Fix a quadcopter's leg under its body. Datum: the body's centre on the underside of its lower plate, x toward the leg.

The leg is a 16 mm tube that leans outward 24 degrees. Its axis meets the plate at x = 52.1, and its upper end lies 6.6 mm down that axis. The plate has M3 clearance holes at x = 46 and 66, y = ±24. It is thin, so bring the load into the stiff hinge blocks above it too: each can take a screw from below at (64.3, ±48.8). Tray posts, 6.5 mm across, hang at (36, ±49).

In a hard landing the skid pushes up with 30 N, 175 mm below the plate and 78 mm further out than the point where the leg's axis meets it. The leg must come out for replacement. 4,000 a year; wet grass.

The landing tries to tip this part with 30 x 78 = 2,340 N mm, so it wants a wide foot and a long grip. A slanted sleeve on a flat flange is a moulded shape, and PA6-GF30 suits it.

The sleeve is 21 mm across and 32 mm long. It seats the last 25 mm of the tube against a shoulder, so the tube always goes in to the same depth. A slit on the inward side, with two M2.5 screws across it, clamps the tube and lets it out again.

The flange is about 4 mm thick and reaches 54 mm to each side, to put a screw into both hinge blocks. Its ends narrow to 20 mm, well clear of the tray posts. A tapering web on each side, 17.5 mm deep along the leg where it leaves the sleeve, braces it fore and aft.

Six flange holes are drilled after moulding, square to the plate.

The model, in build123d:

```python
"""Leg socket. The origin is where the leg's axis meets the lower plate."""

from math import cos, radians, sin, tan
from build123d import *

ARM_ANGLES = (45, 135, 225, 315)
HINGE_R = 101  # centre to arm hinge
LOWER_Z = 184.5  # underside of the lower centre plate
TUBE_D = 16
SEAT_PLAY = 0.1  # in slit seats before clamping
SEAT_D = TUBE_D + SEAT_PLAY
DRAFT = 0.6
LEAD = 0.4
CLEAR = {2.5: 2.8, 3: 3.2}
ROOT_SCREW_X, ROOT_SCREW_Y = (-21, -10), 11
LEG_LEAN, LEG_TUBE_L = 24, 172
SKID_X = 130
FOAM_D = 19
TEE_FLOOR = 13
PINCH_D = 6.5
PINCH_OUT = 13
PINCH_HALF = 4.2
LEG_SCREW_X, LEG_SCREW_Y = (46, 66), 24
FLANGE_T = 4
FLANGE_MARGIN = 5.5
FLANGE_REACH = 54
FLANGE_END_W = 20
SLEEVE_D, SLEEVE_L, SLEEVE_CORE_D, SLEEVE_FLOOR = 21, 32, 13, 2
SLEEVE_SLIT_W, SLEEVE_SLIT_FROM, SLEEVE_SCREWS = 1.5, 15, (20.5, 28.5)
GUSSET_T, GUSSET_L = (3, 2.2), (28, 4)  # at the middle and at the tip
SLOPE = tan(radians(DRAFT))
SKID_Z = FOAM_D / 2
LEG_X = SKID_X - (LOWER_Z - SKID_Z) * tan(radians(LEG_LEAN))
LEG_SEAT = (LOWER_Z - SKID_Z) / cos(radians(LEG_LEAN)) - TEE_FLOOR - LEG_TUBE_L


def turned(x, y, angle):
    """The point (x, y) turned about the origin."""
    c, s = cos(radians(angle)), sin(radians(angle))
    return x * c - y * s, x * s + y * c


LEG_SCREWS = [(x - LEG_X, side * LEG_SCREW_Y) for x in LEG_SCREW_X for side in (1, -1)]
HIP_X, HIP_Y = turned(HINGE_R + ROOT_SCREW_X[0], -ROOT_SCREW_Y, ARM_ANGLES[0])  # the root screw nearest a leg
HIP_SCREWS = [(HIP_X - LEG_X, side * HIP_Y) for side in (1, -1)]
LEG_AXIS = Plane((0, 0, 0), x_dir=(0, 1, 0), z_dir=(sin(radians(LEG_LEAN)), 0, -cos(radians(LEG_LEAN))))  # y points outward


def rounded(corners):
    """A polygon whose corners (x, y, radius) are filleted."""
    with BuildSketch(mode=Mode.PRIVATE) as shape:
        with BuildLine():
            Polyline([c[:2] for c in corners], close=True)
        make_face()
        for x, y, radius in corners:
            fillet(shape.vertices().sort_by_distance((x, y, 0))[0], radius)
    face = shape.face()
    return face if face.normal_at().Z > 0 else -face


def leg_socket_bore():
    """The leg's seat with its lead-in, shoulder and slit."""
    r, core = SEAT_D / 2, SLEEVE_CORE_D / 2
    with BuildPart(mode=Mode.PRIVATE) as bore:
        with BuildSketch(Plane((0, 0, 0), x_dir=LEG_AXIS.z_dir, z_dir=LEG_AXIS.x_dir)):
            Polygon(
                (-SLEEVE_D, 0), (SLEEVE_L, 0), (SLEEVE_L, r + LEAD), (SLEEVE_L - LEAD, r),
                (LEG_SEAT, r), (LEG_SEAT, core), (-SLEEVE_D, core), align=None,
            )
        revolve(axis=Axis((0, 0, 0), LEG_AXIS.z_dir))
        split(bisect_by=Plane.XY.offset(-SLEEVE_FLOOR), keep=Keep.BOTTOM)
        with BuildSketch(LEG_AXIS.offset(SLEEVE_SLIT_FROM)):
            Rectangle(SLEEVE_SLIT_W, SLEEVE_D, align=(Align.CENTER, Align.MAX))
        extrude(amount=SLEEVE_L - SLEEVE_SLIT_FROM, taper=-DRAFT)
    return bore.part


drilled = True

middle, width = sum(LEG_SCREW_X) / 2 - LEG_X, LEG_SCREW_X[1] - LEG_SCREW_X[0] + 2 * FLANGE_MARGIN
reach, knee = FLANGE_REACH, LEG_SCREW_Y + FLANGE_MARGIN
side_view = Plane((0, 0, 0), x_dir=LEG_AXIS.z_dir, z_dir=LEG_AXIS.x_dir)  # x down the leg, y inward
with BuildPart() as socket:
    with BuildSketch(LEG_AXIS.offset(SLEEVE_L)):
        Circle(SLEEVE_D / 2)
    extrude(amount=-SLEEVE_L - SLEEVE_D / 2)
    for side in (1, -1):
        with BuildSketch(side_view):
            Rectangle(2 * GUSSET_L[0], GUSSET_T[0])
        with BuildSketch(side_view.offset(side * LEG_SCREW_Y)):
            Rectangle(2 * GUSSET_L[1], GUSSET_T[1])
        loft()
        with BuildSketch(side_view):
            with Locations((sum(SLEEVE_SCREWS) / 2, PINCH_OUT - PINCH_D / 4)):
                RectangleRounded(SLEEVE_SCREWS[1] - SLEEVE_SCREWS[0] + PINCH_D, 1.5 * PINCH_D, PINCH_D / 2 - 0.1)
        extrude(amount=side * PINCH_HALF, taper=2 * DRAFT)
    split(bisect_by=Plane.XY, keep=Keep.BOTTOM)
    with BuildPart():
        with BuildSketch(Plane.YZ.offset(middle)):
            thin, thick = FLANGE_T - SLOPE * (reach - knee), FLANGE_T + SLOPE * knee
            Polygon((-reach, 0), (-reach, -thin), (0, -thick), (reach, -thin), (reach, 0), align=None)
        extrude(amount=width, both=True)
        with BuildSketch():
            with Locations((middle, 0)):
                end = [(width / 2, reach), (width / 2 - FLANGE_END_W, reach), (-width / 2, knee)]
                outline = [(width / 2 + SLOPE * reach, 0), *end, (-width / 2 - SLOPE * knee, 0), *[(x, -y) for x, y in end[::-1]]]
                add(rounded([(x, y, FLANGE_MARGIN) for x, y in outline]))
        extrude(amount=-2 * FLANGE_T, mode=Mode.INTERSECT)
    add(leg_socket_bore(), mode=Mode.SUBTRACT)
    with Locations(side_view), Locations(*[(along, PINCH_OUT) for along in SLEEVE_SCREWS]):
        Hole(CLEAR[2.5] / 2)
    if drilled:
        with Locations(*LEG_SCREWS, *HIP_SCREWS):
            Hole(CLEAR[3] / 2, FLANGE_T + 1)

result = socket.part
```
